Three jaws surround an open space in the middle of a gripper's face, where a wedge moves up and down. Chips and coolant fall on it, so it needs a lid. Datum: the floor of the round recess that the lid sits in, and the gripper's axis.
- Recess: 27 mm diameter, 1.5 mm deep.
- Housing: three M3 threads in the recess floor on a 19 mm circle, midway between the jaws. Their mouths are chamfered to 3.6 mm, which makes room for the tips of the screws' heads.
- Screws: M3 x 6, countersunk, ISO 14581, with 5.5 mm heads 1.6 mm high.
- Jaws, 120° apart: their raised pads, 11 mm wide, come within 13.5 mm of the axis. Lower parts of the jaws slide 0.17 mm below the floor.
- The wedge rises to 0.3 mm below the floor.
- During assembly the lid backs the wedge against a hand push from below.
- Nothing may stand noticeably above the housing's face.
- 500 a year.

The jaws and the wedge pass close under the recess floor, so the lid must be flat underneath and can use only the recess's depth. Stainless sheet of 1.52 mm fills it and doesn't rust in coolant. By the nominal sizes it stands 0.02 mm above the housing; the sheet's tolerance can make that about 0.1 mm, still less than the chamfer on its edge. The outline is laser-cut, which needs no tool.

The disc is 26.5 mm across, 0.25 mm clear of the recess all round. Three flats, 12.2 mm from the axis, leave 1.3 mm to the jaw pads when they are closed. Between the flats the full round covers the screw points.

The screw holes are 4.2 mm, countersunk to 6.2 mm, so M3 countersunk heads sink in. Outside each countersink 0.45 mm of flat rim is left. The upper edges have a 0.2 mm chamfer for the hands.

CAD program (build123d, mm):

```python
"""Cover."""

from math import cos, radians, sin
from build123d import *

JAW_ANGLES = (270, 150, 30)  # jaws 1, 2 and 3
FLAT_ANGLES = (90, 330, 210)  # the screws, each opposite a jaw; the lid's own flats are at JAW_ANGLES
FINE_EDGE = 0.2
COVER_D, COVER_FLAT_R = 26.5, 12.2
COVER_T = 1.52
COVER_SCREW_R = 9.5
COVER_SINK = 6.2
COVER_HOLE = 4.2
DOWN = (Align.CENTER, Align.CENTER, Align.MAX)
OUTWARD = (Align.MIN, Align.CENTER)


def turned(x, y, angle):
    a = radians(angle)
    return x * cos(a) - y * sin(a), x * sin(a) + y * cos(a)


def ring(radius, angles):
    return [turned(radius, 0, angle) for angle in angles]


def around(angles):
    return Locations(*[Rot(0, 0, angle) for angle in angles])


def from_above(points, z):
    return Locations(*[(x, y, z) for x, y in points])


def bored(d, depth):
    Cylinder(d / 2, depth, align=DOWN, mode=Mode.SUBTRACT)


def sunk(d):
    Cone(0, d / 2, d / 2, align=DOWN, mode=Mode.SUBTRACT)


COVER_SCREWS = ring(COVER_SCREW_R, FLAT_ANGLES)

with BuildPart() as cover:
    with BuildSketch():
        Circle(COVER_D / 2)
        with around(JAW_ANGLES), Locations((COVER_FLAT_R, 0)):
            Rectangle(COVER_D, COVER_D, align=OUTWARD, mode=Mode.SUBTRACT)
    extrude(amount=COVER_T)
    chamfer(cover.edges().group_by(Axis.Z)[-1], FINE_EDGE)
    with from_above(COVER_SCREWS, COVER_T):
        bored(COVER_HOLE, COVER_T)
        sunk(COVER_SINK)

result = cover.part
```
